- Job: carries a plotter's pen head along a 20 x 20 mm arm and takes the pull of the drive belt.
- Datum: a point on the arm's axis; x along the arm, y up. The plate's inner face stands 12.5 mm beside the axis.
- Wheels: M5 axles at x = ±27, y = 20.35. One lower wheel at x = 0, y = -20.35 has an eccentric spacer with a 7.12 mm boss that must turn.
- Lift unit: four M3 screws at x = ±28, y = ±37.
- Belt: 5 mm wide, running 5 mm inside the inner face. Both ends come round horns, 5 mm thick with a 5 mm nose radius, centred on the inner face at x = ±8, and lie on the outer face.
- Horn screws: M3, x = ±27, y = 0, flush outside because the belt's tails cross them.
- Belt anchors outside: M3 at x = ±16, y = ±7.
- The rear edge, 34 mm from the datum, is the head's stop.
- A 9 mm lead is tied at the top.
- Belt pull 55 N; 2,000 a year.

The belt's ends have to pass from the inner face to the outer one without a sharp edge. The horns' noses have a 5 mm radius, so a plate 5 mm thick brings the belt level with the outer face. A window of 16.4 x 5.4 mm holds both noses and leaves the belt 0.2 mm a side.

The plate is 68 x 86 mm. The 68 mm puts the stop edge at 34 mm, and both sizes leave 4.3 mm of metal outside the corner holes.

It is laser cut from 6061-T6 and anodised. The upper axle holes are reamed to 5.1 mm and the eccentric's seat to 7.2 mm, since they set how the wheels run. The horn screws are countersunk so that the belt's tails lie flat. The anchors' M3 threads are cut in the plate. A 5 mm square slot near the top takes the cable tie.

The model, in FreeCAD:

```python
"""Wheel plate. Its inner face lies on z = 0, 12.5 mm beside the datum on the arm's axis; z points away from the arm."""

import FreeCAD as App
import Part
from FreeCAD import Vector


def grid(xs, ys):
    return [(x, y) for y in ys for x in xs]


def both(size, middle=0):
    return middle - size, middle + size


def shifted(points, dx=0, dy=0):
    return [(x + dx, y + dy) for x, y in points]


CELL = 20
MOUTH = 4.6
CLEAR = {3: 3.4, 4: 4.5, 5: 5.5}  # ISO 273 clearance holes
SINK_D = 6.8  # for ISO 10642 M3
PLATE = 5
PLATE_R = 2
WHEEL_D = 24
WHEEL_RIM = 6
PRELOAD = 0.05
AXLE_BORE = 5.1
WHEEL_SINK = MOUTH - WHEEL_RIM / 2 + PRELOAD  # rim under the profile's face
WHEEL_RISE = WHEEL_D / 2 - WHEEL_SINK  # axle over that face
ECC_SEAT = 7.2
BELT_W = 5
HEAD_WHEELBASE = 54
WHEEL_PLATE_W, WHEEL_PLATE_H = 68, 86
TOP_AXLES = grid(both(HEAD_WHEELBASE / 2), [CELL / 2 + WHEEL_RISE])
LOW_SEAT = [(0, -CELL / 2 - WHEEL_RISE)]
HEAD_SCREWS = grid(both(28), both(37))
HORN_AT = 8
HORN_SCREW = 19
WINDOW_L, BELT_WAY = 2 * HORN_AT + 0.4, BELT_W + 0.4
ANCHOR_AT = 8
ANCHOR_HOLES = grid([0], both(7))
HORN_SCREWS = grid(both(HORN_AT + HORN_SCREW), [0])
ANCHOR_SCREWS = [hole for x in both(HORN_AT + ANCHOR_AT) for hole in shifted(ANCHOR_HOLES, x)]
TIE_WEB = 5
TIE_SLOT = 5


def make_block(width, height, radius=0, y=0, thickness=PLATE):
    """A block centred on (0, y), with its upright edges rounded."""
    block = Part.makeBox(width, height, thickness, Vector(-width / 2, y - height / 2, 0))
    if radius:
        upright = [e for e in block.Edges if abs(e.tangentAt(e.FirstParameter).z) > 0.5]
        block = block.makeFillet(radius, upright)
    return block


def make_plate(outline, holes, thickness=PLATE, sunk=()):
    """A flat piece with through holes, given as diameter and places, and countersunk M3 holes."""
    plate = outline
    for d, points in holes + [(CLEAR[3], sunk)]:
        for x, y in points:
            plate = plate.cut(Part.makeCylinder(d / 2, thickness, Vector(x, y, 0)))
    for x, y in sunk:
        sink = Part.makeCone(0, SINK_D / 2, SINK_D / 2, Vector(x, y, thickness - SINK_D / 2))
        plate = plate.cut(sink)
    return plate


outline = make_block(WHEEL_PLATE_W, WHEEL_PLATE_H, PLATE_R)
window = make_block(WINDOW_L, BELT_WAY)
tie_slot = make_block(TIE_SLOT, TIE_SLOT, 1, y=WHEEL_PLATE_H / 2 - TIE_WEB - TIE_SLOT / 2)

result = (
    make_plate(
        outline,
        [(AXLE_BORE, TOP_AXLES), (ECC_SEAT, LOW_SEAT), (CLEAR[3], HEAD_SCREWS), (3, ANCHOR_SCREWS)],
        sunk=HORN_SCREWS,
    )
    .cut(window)
    .cut(tie_slot)
)
Part.show(result)
```
